This part encloses a reaction wheel's rotor and carries its lower bearing. Heights are from the housing's end away from the lid, on the rotor's axis.

The bearing is a 623 (3 x 10 x 4 mm), bonded, with its upper face at 6 mm. The rotor is 45 mm across and turns between 7 and 24 mm at up to 6000 rpm. A 50 mm square lid seats at 26 mm. Its 45.96 mm pilot reaches 1.5 mm down and must be true to the bearing, since the lid carries the other one. The lid has M2.5 clearance holes at (±20.5, ±20.5).

One flank stands against a wall, 25 mm from the axis. M3 screws come through that wall 20 mm to each side of the axis, at height 8 mm, and reach 6 mm in.

The rotor weighs 0.16 kg and the whole wheel 0.3 kg; launch is 20 g, in vacuum afterwards. We build six a year.

Alignment of the two bearings decides how this is made. I mill the housing from a 6061-T6 block and bore the lid's seat and the bearing's seat in one set-up.

The block is 50 x 50 x 26 mm. A 46 mm bore, 20 mm deep, gives the rotor 0.5 mm all round and 1 mm below. That leaves 2 mm of wall at the middle of each flank, while the square's corners stay solid. All threads go there: four M2.5 for the lid, and two M3 in the mounting flank, 7 mm deep.

The 6 mm floor holds the bearing's seat, 4 mm deep and 10.03 mm across. The 0.03 mm is for the bond, so no press fit squeezes the outer ring. Under it an 8 mm hole leaves a 1 mm lip for that ring and stays clear of the inner one.

CAD program (FreeCAD, mm):

```python
"""Wheel housing."""

import math
import FreeCAD as App
import Part
from FreeCAD import Vector

PITCH = {2: 0.4, 2.5: 0.45, 3: 0.5, 6: 1}
LEAD_IN = 0.3
BOND_GAP = 0.03
THREAD_DEPTH = 7
WHEEL_SIDE = 50
WHEEL_H = 26
WHEEL_ROOM = 46
WHEEL_FLOOR = 6
WHEEL_SCREWS = tuple((x, y) for x in (-20.5, 20.5) for y in (-20.5, 20.5))
WHEEL_MOUNTS = ((-20, 8), (20, 8))
WHEEL_BEARING = (3, 10, 4)


def aim(point, way):
    """A place at point whose Z looks along way."""
    return App.Placement(point, App.Rotation(Vector(0, 0, 1), way))


def blind(d, depth, core, extra):
    """A blind hole down from z = 0: d to depth, then its drill goes on by extra and ends in its point."""
    r = core / 2
    point = r * math.tan(math.radians(31))
    return Part.makeCylinder(d / 2, depth, Vector(0, 0, -depth)).multiFuse([
        Part.makeCylinder(r, extra, Vector(0, 0, -depth - extra)),
        Part.makeCone(0, r, point, Vector(0, 0, -depth - extra - point)),
    ])


def tapped(d, depth=THREAD_DEPTH):
    return blind(d, depth, d - PITCH[d], 2 * PITCH[d])


def countersunk(r, mouth, depth, z):
    """A hole down from z by depth, with a 90 degree countersink out to mouth."""
    sink = mouth - r
    bore = Part.makeCylinder(r, depth - sink, Vector(0, 0, z - depth))
    return bore.fuse(Part.makeCone(r, mouth, sink, Vector(0, 0, z - sink)))


_, outside, width = WHEEL_BEARING
housing = Part.makeBox(WHEEL_SIDE, WHEEL_SIDE, WHEEL_H, Vector(-WHEEL_SIDE / 2, -WHEEL_SIDE / 2, 0))
housing = housing.makeFillet(2, [e for e in housing.Edges if e.BoundBox.ZLength > WHEEL_H / 2])

housing = housing.cut(countersunk(WHEEL_ROOM / 2, WHEEL_ROOM / 2 + LEAD_IN, WHEEL_H - WHEEL_FLOOR, WHEEL_H))
housing = housing.cut(Part.makeCylinder(outside / 2 - 1, WHEEL_H))
housing = housing.cut(countersunk((outside + BOND_GAP) / 2, outside / 2 + LEAD_IN, width, WHEEL_FLOOR))

screw = tapped(2.5)
for x, y in WHEEL_SCREWS:
    housing = housing.cut(screw.translated(Vector(x, y, WHEEL_H)))

mount = tapped(3)
for x, z in WHEEL_MOUNTS:
    place = aim(Vector(x, -WHEEL_SIDE / 2, z), Vector(0, -1, 0))
    housing = housing.cut(mount.transformed(place.toMatrix()))

result = housing.removeSplitter()
Part.show(result)
```
